- Purpose: clamp the outer ring of a motor's front ball bearing against a shoulder in its aluminium housing.
- Datum: the bearing's rear face. The housing ends 0.15 mm ahead of it.
- Bearing: 40 mm outside. Its inner ring, 24.4 mm outside, turns, as does a 23 mm shaft collar behind it.
- Three M3 screws come through the housing from the front, on a 47 mm circle at 30°, 150° and 270°. 
- A turning magnet begins 5.5 mm behind the datum.
- A winding surrounds the space, 55.8 mm inside diameter.
- Thrust on this part: 147 N, with reversing torque and vibration.
- Greased, dry surroundings at up to 100 °C.
- 12,000 are needed each year.

A flat ring does this job, and at 12,000 a year its outline and bore are blanked from S355 sheet in one stroke. The three screw holes are then drilled 2.5 mm and tapped: they are narrower than the sheet is thick, and too near its edge to punch in the same stroke.

The screws arrive from the front. Nuts of 2.4 mm behind a 3 mm ring would clear the turning magnet by only 0.1 mm, so the ring itself has the three M3 threads. At 3 mm thick it gives one screw diameter of thread in steel, and leaves 2.5 mm to the turning magnet.

The bore is 35 mm: it covers the outermost 2.5 mm of the bearing and stays well clear of the inner ring. The outside is 53 mm, which leaves 1.5 mm of metal beyond the threads and 1.4 mm to the winding.

Because the bearing stands 0.15 mm proud, the ring presses on it and not on the housing. Tightened to 0.6 N m, each screw pulls about 0.6/(0.2 × 0.003) = 1,000 N. Together that is 3 kN against 147 N of thrust, so the bearing can't shift when the load reverses.

CAD program (build123d, mm):

```python
"""Bearing retainer: z = 0 on its rear face; the face at z = 3 presses on the bearing. Its three screws are tightened to 0.6 N m"""

import math
from build123d import *

RETAINER_D, RETAINER_BORE, RETAINER_T = 53, 35, 3
RETAINER_CIRCLE = 47


def polar(radius, angle):
    return radius * math.cos(math.radians(angle)), radius * math.sin(math.radians(angle))


RETAINER_HOLES = [polar(RETAINER_CIRCLE / 2, 30 + 120 * k) for k in range(3)]

with BuildPart() as retainer:
    with BuildSketch():
        Circle(RETAINER_D / 2)
        Circle(RETAINER_BORE / 2, mode=Mode.SUBTRACT)
        with Locations(*RETAINER_HOLES):
            Circle(3 / 2, mode=Mode.SUBTRACT)
    extrude(amount=RETAINER_T)

result = retainer.part
```
